- Sits between the two roller rows of an omni wheel and sets both their distance and their angle to each other.
- Datum: the wheel's axis, and the mid-plane between the rows.
- The rows' facing surfaces must be held 4.55 mm to either side of the mid-plane.
- An 11.9 mm hub spigot runs through the middle.
- Three M2.5 screws, 120° apart on a 21.5 mm circle, clamp the stack.
- Each row has a 2.1 mm hole on the same circle, 30° from the nearest screw. A steel 2 × 14 mm dowel must stand in both.
- Rollers turn around it and come within 17 mm of the axis.
- The wheel passes up to 0.5 N·m. It is assembled by hand, and a wrong way round should be impossible or harmless.
- Yearly need: 900.

Two parallel faces at an exact distance are lathe work, so this is a ring turned from 6061-T6, bored 12 mm and faced to 9.1 mm.

The outside is 27 mm. Screw holes of 2.9 mm on the 21.5 mm circle end 12.2 mm from the axis, which leaves a 1.3 mm wall. The rollers are still 3.5 mm away.

The dowel is pushed into a reamed 2 mm hole here and slips into the rows' 2.1 mm holes. It stands out 2.45 mm at each end. An m6 dowel in an H7 hole can be anything from 0.008 mm tight to 0.008 mm loose, so the fit alone may let it drop out. A drop of retaining compound, wiped off the faces before it sets, keeps it with the ring when the wheel is taken apart.

Only three screws pass, but I drill six holes. Turned end for end about the dowel, the ring would put three holes in the wrong places. With six it fits either way, so the assembler need not look. The holes are drilled in a jig, and the turned edges have 0.4 mm chamfers.

The model, in FreeCAD:

```python
"""Row spacer. The wheel's axis is z. One end face is z = 0, so the mid-plane between the rows is z = 4.55."""

import math
import FreeCAD as App
import Part
from FreeCAD import Vector

M2_5 = 2.5
M3 = 3
CLEAR = {M2_5: 2.9, M3: 3.4}
ROW_PITCH = 14
PLATE_BORE = 12
BOLT_CIRCLE = 21.5
BOLT_HOLES = 6
INNER_T = 1.2
DOWEL_D = 2
DOWEL_ANGLE = 90
PIN_D = 2.5
SPACER_D, SPACER_L = 27, ROW_PITCH - PIN_D - 2 * INNER_T
EDGE = 0.4  # lead-in on turned ends and bores


def polar(radius, angle):
    return radius * math.cos(math.radians(angle)), radius * math.sin(math.radians(angle))


def drum(d, z0, z1, at=(0, 0)):
    """Upright cylinder between two heights."""
    x, y = at
    return Part.makeCylinder(d / 2, z1 - z0, Vector(x, y, z0))


BOLT_SPOTS = [polar(BOLT_CIRCLE / 2, 360 / BOLT_HOLES * k) for k in range(BOLT_HOLES)]
DOWEL_AT = polar(BOLT_CIRCLE / 2, DOWEL_ANGLE)

spacer = drum(SPACER_D, 0, SPACER_L).cut(drum(PLATE_BORE, 0, SPACER_L))
spacer = spacer.makeChamfer(EDGE, [e for e in spacer.Edges if isinstance(e.Curve, Part.Circle)])
spacer = spacer.cut([drum(CLEAR[M2_5], 0, SPACER_L, at) for at in BOLT_SPOTS])
spacer = spacer.cut(drum(DOWEL_D, 0, SPACER_L, DOWEL_AT))  # H7 for the m6 dowel

result = spacer
Part.show(result)
```
